The last piece of a robot arm offers a standard face to tools and houses a small circuit board.

- Datum z = 0: tool face to ISO 9409-1-50-4-M6, with its pin hole toward +y.
- At z = 28 it meets a ring of Ø77. The ring has a Ø52.95 pilot, 1.5 mm long, and twelve M2.5 countersunk screws on a Ø64 circle, starting at 15°, which reach 4 mm past the joint.
- Board: Ø51 × 1.6, with two Ø2.7 holes on a Ø43 circle along x. It stands on 2 mm spacers and needs 10 mm above it.
- A panel socket with an M8 × 1 thread 8 mm long and a Ø11 collar faces +y, and its leads go to the board.
- Tool screws must not be able to reach the board.
- Load: 5 kg, with 34 N m at peak.
- Indoor use, frequent tool changes. Yearly need: 200.

Nearly every surface is round about one axis, so the part is turned from 6061, then drilled and tapped on a mill. Anodising helps the face stand frequent tool changes.

It is a cup, 28 mm high and Ø77 outside. The standard's Ø63 register and Ø31.5 recess are each 6 mm deep. The cup's floor lies at z = 12, which leaves 6 mm of metal over the recess and room for M6 threads 9.5 mm deep. These end blind, 2.5 mm short of the board's room. At 34 N m, tipping over one screw toward the opposite one, the most loaded screw sees 34 / (2 × 0.025) = 680 N.

The Ø53 room takes the board and the ring's pilot, and leaves a 12 mm wall for the M2.5 threads. A flat spot 1 mm deep at z = 19 seats the socket's collar, and 11 mm of wall remains behind it for the 8 mm thread.

The model, in FreeCAD:

```python
"""Tool flange."""

import math

import FreeCAD as App
import Part
from FreeCAD import Vector

LEAD_IN = 0.4
FLANGE_REACH = 94  # from the J5 axis to the tool flange
WRIST_PORT = 77
WRIST_FACE = -60
RIB_PITCH = 30
DOWEL = 6
ISO_CIRCLE, ISO_REGISTER, ISO_RECESS, ISO_DEPTH = 50, 63, 31.5, 6
TOOL_RING = 6
TOOL_ROOM = 53
TOOL_FLOOR = 12
TOOL_BODY = FLANGE_REACH + WRIST_FACE - TOOL_RING
TOOL_SCREW, TOOL_SCREWS, TOOL_SCREW_CIRCLE = 2.5, 12, 64
TOOL_SOCKET = 8
TOOL_SOCKET_Z = 19
TOOL_SOCKET_FACE = 37.5
TOOL_BOARD_CIRCLE = 43

UP, DOWN, FORWARD = Vector(0, 0, 1), Vector(0, 0, -1), Vector(0, -1, 0)


def polar(radius, degrees):
    return radius * math.cos(math.radians(degrees)), radius * math.sin(math.radians(degrees))


def circle_of(diameter, count, z, start=0):
    return [Vector(*polar(diameter / 2, start + k * 360 / count), z) for k in range(count)]


def turned(*outline):
    """Revolves an outline of corners (diameter, z) about z; a third number chamfers that corner."""
    spots, points = [Vector(c[0] / 2, 0, c[1]) for c in outline], []
    for k, corner in enumerate(outline):
        here, neighbours = spots[k], (spots[k - 1], spots[(k + 1) % len(spots)])
        if len(corner) > 2:
            points += [here + (p - here).normalize() * corner[2] for p in neighbours]
        else:
            points.append(here)
    section = Part.Face(Part.makePolygon(points + [points[0]]))
    return section.revolve(Vector(0, 0, 0), Vector(0, 0, 1), 360)


def holes(places, diameter, depth, direction):
    return [Part.makeCylinder(diameter / 2, depth, place, direction) for place in places]


def tool_screws():
    return circle_of(TOOL_SCREW_CIRCLE, TOOL_SCREWS, TOOL_BODY, RIB_PITCH / 2)


def make_tool_flange():
    """z = 0 is the ISO 9409-1-50-4-M6 face; pin hole and socket lie toward +y."""
    flange = turned((0, ISO_DEPTH), (ISO_RECESS, ISO_DEPTH), (ISO_RECESS, 0, LEAD_IN), (ISO_REGISTER, 0, 0.5), (ISO_REGISTER, ISO_DEPTH), (WRIST_PORT, ISO_DEPTH, 2),
                    (WRIST_PORT, TOOL_BODY, LEAD_IN), (TOOL_ROOM, TOOL_BODY, LEAD_IN), (TOOL_ROOM, TOOL_FLOOR), (0, TOOL_FLOOR))
    cutters = holes(circle_of(ISO_CIRCLE, 4, 0, 45), 6, 9.5, UP)
    cutters += holes([Vector(0, ISO_CIRCLE / 2, 0)], DOWEL + 0.02, ISO_DEPTH + 1, UP)
    cutters += holes(tool_screws(), TOOL_SCREW, 7, DOWN)
    cutters += holes(circle_of(TOOL_BOARD_CIRCLE, 2, TOOL_FLOOR), 2.5, 7, DOWN)
    # The socket's counterbore starts 1 mm outside the flange
    cutters += holes([Vector(0, WRIST_PORT / 2 + 1, TOOL_SOCKET_Z)], 11.5, WRIST_PORT / 2 + 1 - TOOL_SOCKET_FACE, FORWARD)
    cutters += holes([Vector(0, TOOL_SOCKET_FACE, TOOL_SOCKET_Z)], TOOL_SOCKET, TOOL_SOCKET_FACE - TOOL_ROOM / 2 + 1, FORWARD)
    for cutter in cutters:
        flange = flange.cut(cutter)
    return flange


result = make_tool_flange()
Part.show(result)
```
